This is the far end plate of a small air slide. It holds a cylinder tube, two guide shafts and a stop, and passes air from one shaft to the tube. Datum: inner face x = 0, mid-width y = 0, machine bed z = 0.

- Tube: 7.6 OD, at y 0, z 17, entering 3.85; sealed by a 1 mm cord O-ring.
- Solid shaft: 7.97, at y 16, z 8, entering 2; held by an axial M4 x 16 cap screw.
- Hollow shaft: 7.97, at y -16, z 8; shoulder at x 3.3, then an M6 x 0.75 spigot 7.7 long, tightened with 2 N m; same O-ring cord. Air leaves its end.
- Stop bolt: M8 x 1, at y 15, z 20; 540 N blows. Its 6.5 mm soft pad runs from x 2 to x -1 and bulges.
- Switch rail: against y = 25 or -25, M3 at x 7, z 8.
- Bed screws: x 5, y ±8; M3 from above or M4 from below.
- Air 0.7 MPa, proof 1.05, 11.3 cm³/s.
- Top below z 27.
- 3,000 a year.

The shaft and tube axes must agree with the other plate, so I mill this from 6061-T6 flat bar and cut all three seats in one set-up.

The hollow shaft sets the thickness. Its seat takes 3.3 mm, the thread's drilling 10.3 and the drill point 1.0, which leaves 1.4 of 16 mm. At 2 N m the shoulder presses with about 1,670 N on 13.4 mm², or 125 MPa, which 6061-T6 bears.

For the air, a 2.8 mm drilling slants up at 45° from the underside, through the pocket beyond the spigot. It meets a 2.3 mm riser from the top, and a 2.3 mm feed joins that to the tube seat. Pressed balls close both outside mouths. At 11.3 cm³/s the air moves at only 2.7 m/s.

The O-ring grooves leave 0.8 mm round the tube and the shaft, a squeeze of about 20%. The stop thread is opened to 8.4 mm for its first 2 mm, so the pad can bulge. Each bed hole is 3.5 mm, clear for M3 and tapped M4 at the bottom.

The part in FreeCAD (millimetres):

```python
"""Thick plate."""

import math
import FreeCAD as App
import Part
from FreeCAD import Vector

TUBE_Z, SHAFT_Y, SHAFT_Z, STOP_Y, STOP_Z = 17, 16, 8, 15, 20
STOP_PROUD = 1
M3 = (3, 0.5, 2.5)
M4 = (4, 0.7, 3.3)
M6_FINE, M8_FINE = (6, 0.75, 5.25), (8, 1, 7)
EDGE, TAP_EDGE, POINT = 0.3, 0.1, 140
TUBE_D, SHAFT_D = 7.6, 8
TUBE_SEAT_D = 7.7
TUBE_SEAT = 4
SEAL_LEAD = 0.7
SHAFT_SEAT = 2
PLATE_W = 50
PLATE_H = 26
THICK_T = 16
MOUNT_X, MOUNT_Y, MOUNT_D, MOUNT_BORE_D, MOUNT_BORE = 5, 8, 3.5, 6.5, 3  # for M3 cap screws from above
MOUNT_TAP = 6.5  # M4 from below
HEAD_BORE_D, HEAD_BORE, M4_CLEAR = 7.5, 4.4, 4.5
RAIL_Z = 8
THICK_RAIL_X = 7
RAIL_TAP = 3.8
RAIL_DRILL = 4.6
GLAND_DEEP = 0.8
GLAND_AT = 1.2
GLAND_W = 1.4
TUBE_GLAND_D, SHAFT_GLAND_D = TUBE_D + 2 * GLAND_DEEP, SHAFT_D + 2 * GLAND_DEEP
HOLLOW_SEAT = GLAND_AT + GLAND_W + SEAL_LEAD
SPIGOT_TAP, SPIGOT_DRILL = 9, 10.3  # from the seat's floor
PASSAGE_X, RISER_BALL = 12, 2.5  # a ball closes the riser in the thick plate's top
RISER_D, RISER_L, RISER_SEAT, FEED_D, BALL_GRIP = 2.3, 10.5, 3, 2.3, 0.05
SLANT_Y, SLANT_ANGLE, SLANT_D, SLANT_BALL = -22, 45, 2.8, 3  # drilling from below, through the shaft's pocket to the riser
SLANT_SPOT_D, SLANT_SPOT, SLANT_SEAT = 3.3, 2, 5.5
SLANT_L = -SLANT_Y / math.cos(math.radians(SLANT_ANGLE))
SLANT_WAY = Vector(0, math.cos(math.radians(SLANT_ANGLE)), math.sin(math.radians(SLANT_ANGLE)))
TIP_T = 3
TIP_ROOM_D, TIP_ROOM = 8.4, TIP_T - STOP_PROUD  # the thread is cut back, so that the tip can bulge
X, Y, Z = Vector(1, 0, 0), Vector(0, 1, 0), Vector(0, 0, 1)


def point_length(d):
    """Length of a drill's point."""
    return d / 2 / math.tan(math.radians(POINT / 2))


def hole(piece, at, way, d, depth, pointed=False, mouth=0.0):
    """Cuts a round hole into the piece, flat or pointed at the bottom, its mouth chamfered."""
    r = d / 2
    tool = Part.makeCylinder(r, depth, at, way)
    if pointed:
        tool = tool.fuse(Part.makeCone(r, 0, point_length(d), at + way * depth, way))
    if mouth:
        tool = tool.fuse(Part.makeCone(r + mouth, r, mouth, at, way))
    return piece.cut(tool).removeSplitter()


def tapped(piece, at, way, thread, depth, drilled):
    """Cuts a tapped hole into the piece."""
    piece = hole(piece, at, way, thread[2], drilled, pointed=True)
    return hole(piece, at, way, thread[0], depth, mouth=TAP_EDGE)


def end_plate(thickness, side, rail_x):
    """What both plates share. The inner face is x = 0, and the plate lies toward side."""
    out = X * side
    plate = Part.makeBox(thickness, PLATE_W, PLATE_H, Vector(min(0, side * thickness), -PLATE_W / 2, 0))
    plate = plate.makeChamfer(EDGE, plate.Edges)
    # Tube seat and its O-ring groove
    plate = hole(plate, Vector(0, 0, TUBE_Z), out, TUBE_SEAT_D, TUBE_SEAT, mouth=EDGE)
    plate = hole(plate, Vector(side * GLAND_AT, 0, TUBE_Z), out, TUBE_GLAND_D, GLAND_W)
    # Seat and screw of the solid shaft
    plate = hole(plate, Vector(0, SHAFT_Y, SHAFT_Z), out, SHAFT_D, SHAFT_SEAT, mouth=EDGE)
    head = Vector(side * thickness, SHAFT_Y, SHAFT_Z)
    plate = hole(plate, head, -out, M4_CLEAR, thickness)
    plate = hole(plate, head, -out, HEAD_BORE_D, HEAD_BORE)
    # Stop bolt thread
    plate = hole(plate, Vector(0, STOP_Y, STOP_Z), out, M8_FINE[0], thickness)
    plate = hole(plate, Vector(0, STOP_Y, STOP_Z), out, TIP_ROOM_D, TIP_ROOM)
    # Mounting holes and rail screws
    for hand in (-1, 1):
        top = Vector(side * MOUNT_X, hand * MOUNT_Y, PLATE_H)
        plate = hole(plate, top, -Z, MOUNT_D, PLATE_H)
        plate = hole(plate, top, -Z, MOUNT_BORE_D, MOUNT_BORE)
        plate = hole(plate, Vector(side * MOUNT_X, hand * MOUNT_Y, 0), Z, M4[0], MOUNT_TAP)
        plate = tapped(plate, Vector(side * rail_x, hand * PLATE_W / 2, RAIL_Z), Y * -hand, M3, RAIL_TAP, RAIL_DRILL)
    return plate


shaft, slant, riser = Vector(0, -SHAFT_Y, SHAFT_Z), Vector(PASSAGE_X, SLANT_Y, 0), Vector(PASSAGE_X, 0, PLATE_H)
plate = end_plate(THICK_T, 1, THICK_RAIL_X)
# Seat, O-ring groove and thread for the hollow shaft, whose shoulder bears on the seat's floor
plate = hole(plate, shaft, X, SHAFT_D, HOLLOW_SEAT, mouth=EDGE)
plate = hole(plate, shaft + X * GLAND_AT, X, SHAFT_GLAND_D, GLAND_W)
plate = tapped(plate, shaft + X * HOLLOW_SEAT, X, M6_FINE, SPIGOT_TAP, SPIGOT_DRILL)
# Air way from that shaft to the tube's far end
plate = hole(plate, slant - SLANT_WAY * SLANT_SPOT, SLANT_WAY, SLANT_SPOT_D, 2 * SLANT_SPOT)
plate = hole(plate, slant, SLANT_WAY, SLANT_BALL - BALL_GRIP, SLANT_SEAT)
plate = hole(plate, slant, SLANT_WAY, SLANT_D, SLANT_L, pointed=True)
plate = hole(plate, riser, -Z, RISER_BALL - BALL_GRIP, RISER_SEAT)
plate = hole(plate, riser, -Z, RISER_D, RISER_L, pointed=True)
plate = hole(plate, Vector(0, 0, TUBE_Z), X, FEED_D, PASSAGE_X + EDGE, pointed=True)

result = plate
Part.show(result)
```
